- Carries the rotor of a servo motor and drives a pulley or ball screw, at up to 5,000 rpm.
- Datum: the motor's mounting face x = 0, forward positive.
- Output: 28 h6 from x = 8 to 63, key 8 x 7 x 50 centred at 36.5, M8 thread 16 deep in the end.
- Oil seal for 30 mm at x = -2 to 5.
- Front bearing, bore 30: x = -26 to -7, held axially both ways.
- Rotor rings, bore 32: x = -209 to -37, held by friction, pushed on from the rear.
- Rear bearing, bore 25: x = -239 to -224. Behind it is a 17 mm hole to pass.
- Encoder hub: 10 mm socket from x = -249, 7.5 deep, drawn on by an M4 screw.
- Loads: 54 Nm, 1,176 N radially at x = 36.5, 392 N axially.
- Rotor gap: 0.7 mm.
- Quantity: 3,000 a year.

This is a stepped round bar, turned from C45, with its seats ground in one holding so that they run true to each other.

A 38 mm collar between front bearing and rotor is the largest diameter. From there the steps fall both ways, so each piece slides on from its own end. The collar stops the front bearing on one side; a groove 28.6 mm across and 1.6 wide takes a circlip on the other.

The rotor seat is 32.04 mm, a 0.04 mm shrink fit. The bearing seats are 0.012 mm over size. A 16 mm stub passes the 17 mm hole, and a 9.98 mm nose, 7 long, centres the encoder hub without touching the bottom of its socket.

The oil seal's track is induction-hardened to at least 55 HRC from x = -3 to 6, deep enough to leave 0.3 mm after grinding. At 5,000 rpm the seal's lip rubs at 3.14 x 0.030 x 5,000 / 60 = 7.9 m/s; above 4 m/s it wants 55 HRC, and plain C45 has less than 25, so the lip would wear a groove and leak. The hardening comes before the seats are ground, so that grinding also takes out any warp from the heat.

The highest nominal stress is at the keyway's inner end. Taken as a 24 mm round, with 1,176 x 0.025 = 29 Nm of bending and 54 Nm of torque, it sees 41 MPa. Between the bearings the radial load bends the shaft by about 0.02 mm, small against the 0.7 mm gap.

The model, in FreeCAD:

```python
"""Shaft. z = 0 lies in the flange face. Output end 28 h6, keyway to DIN 6885, tapped M8."""

import FreeCAD as App
import Part
from FreeCAD import Vector
from math import radians, tan

HOUSING_X, HOUSING_L = -12, 222
LEAD_IN = 0.5
REAR_X = HOUSING_X - HOUSING_L
SHRINK_FIT = 0.04
FRONT_BEARING, FRONT_BEARING_X = (30, 72, 19), -26
BRACKET_T = 12
BRACKET_WALL = 5
REAR_BEARING, WAVE_ROOM = (25, 52, 15), 2
BACK_X = REAR_X - BRACKET_T
LINER_X = BACK_X + BRACKET_WALL
REAR_BEARING_X = LINER_X + WAVE_ROOM
STACK_X, SHEET, SHEETS = -43, 0.5, 320
STACK_L = SHEET * SHEETS
STACK_END_X = STACK_X - STACK_L
SHAFT_D, SHAFT_OUT, SHAFT_USE = 28, 63, 55
KEY, KEY_X, KEYWAY_W, KEYWAY_DEPTH = (8, 7, 50), 36.5, 7.97, 4  # keyway 8 P9
END_THREAD, END_DRILL = 16, 21
COLLAR_D, CORE_BORE, NECK_D, STUB_D, NOSE_D = 38, 32, 30, 16, 10
CLIP_GROOVE_D = 28.6
CLIP_GROOVE_W = 1.6
BEARING_FIT = 0.012
BALANCE_T = 6
HUB_X, NOSE_L, NOSE_THREAD, NOSE_DRILL = -249, 7, 11, 14


def lean(depth, angle):
    return depth * tan(radians(angle))


def half_section(points):
    """The section of a round piece, from (radius, z) corners."""
    corners = [Vector(r, 0, z) for r, z in points]
    return Part.Face(Part.makePolygon(corners + corners[:1]))


def drilled(diameter, depth, thread=None, thread_depth=0):
    """A blind hole below z = 0, with the drill's point and, if tapped, the thread at its full size."""
    mouth = [(thread / 2, 0), (thread / 2, -thread_depth), (diameter / 2, -thread_depth)] if thread else [(diameter / 2, 0)]
    section = half_section([(0, 0), *mouth, (diameter / 2, -depth), (0, -depth - lean(diameter / 2, 20))])
    return section.revolve(Vector(0, 0, 0), Vector(0, 0, 1), 360)


FRONT_SEAT_X = FRONT_BEARING_X + FRONT_BEARING[2]
COLLAR_X = STACK_X + BALANCE_T
SEAT_END_X = STACK_END_X - BALANCE_T
REAR_SHOULDER_X = REAR_BEARING_X + REAR_BEARING[2]
SHAFT_END_X = HUB_X - NOSE_L
SHAFT_STEPS = [  # diameter, front end, rear end
    (SHAFT_D, SHAFT_OUT, SHAFT_OUT - SHAFT_USE),
    # Oil seal's track, x = -3 to 6: induction-hardened to at least 55 HRC before grinding, 0.3 deep after it
    (FRONT_BEARING[0] + BEARING_FIT, SHAFT_OUT - SHAFT_USE, FRONT_BEARING_X),
    (COLLAR_D, FRONT_BEARING_X, COLLAR_X),
    (CORE_BORE + SHRINK_FIT, COLLAR_X, SEAT_END_X),
    (NECK_D, SEAT_END_X, REAR_SHOULDER_X),
    (REAR_BEARING[0] + BEARING_FIT, REAR_SHOULDER_X, REAR_BEARING_X - 1),
    (STUB_D, REAR_BEARING_X - 1, HUB_X),
    (NOSE_D - 0.02, HUB_X, SHAFT_END_X),
]


def shaft_section():
    """Corners from the output end to the encoder end; each step is chamfered at its open side."""
    corners, largest = [], max(range(len(SHAFT_STEPS)), key=lambda k: SHAFT_STEPS[k][0])
    for k, (diameter, front, rear) in enumerate(SHAFT_STEPS):
        r = diameter / 2
        corners += [(r - LEAD_IN, front), (r, front - LEAD_IN)] if k <= largest else [(r, front)]
        corners += [(r, rear + LEAD_IN), (r - LEAD_IN, rear)] if k >= largest else [(r, rear)]
    return corners


def keyway():
    """The round-ended slot for the key, from its floor outwards along y."""
    r, y = KEYWAY_W / 2, SHAFT_D / 2 - KEYWAY_DEPTH
    low, high = KEY_X - KEY[2] / 2 + r, KEY_X + KEY[2] / 2 - r
    outline = Part.Wire([
        Part.LineSegment(Vector(r, y, low), Vector(r, y, high)).toShape(),
        Part.Arc(Vector(r, y, high), Vector(0, y, high + r), Vector(-r, y, high)).toShape(),
        Part.LineSegment(Vector(-r, y, high), Vector(-r, y, low)).toShape(),
        Part.Arc(Vector(-r, y, low), Vector(0, y, low - r), Vector(r, y, low)).toShape(),
    ])
    return Part.Face(outline).extrude(Vector(0, KEY[1], 0))


end_hole, nose_hole = drilled(6.8, END_DRILL, 8, END_THREAD), drilled(3.3, NOSE_DRILL, 4, NOSE_THREAD)
section = half_section([(0, SHAFT_OUT), *shaft_section(), (0, SHAFT_END_X)])
shaft = section.revolve(Vector(0, 0, 0), Vector(0, 0, 1), 360)

seat = Vector(0, 0, FRONT_SEAT_X)
clip_groove = Part.makeCylinder(COLLAR_D / 2, CLIP_GROOVE_W, seat).cut(
    Part.makeCylinder(CLIP_GROOVE_D / 2, CLIP_GROOVE_W, seat)
)
shaft = shaft.cut(clip_groove)
shaft = shaft.cut(keyway())
shaft = shaft.cut(end_hole.translated(Vector(0, 0, SHAFT_OUT)))

nose_hole.Placement = App.Placement(Vector(0, 0, SHAFT_END_X), App.Rotation(Vector(1, 0, 0), 180))
shaft = shaft.cut(nose_hole)

result = shaft
Part.show(result)
```
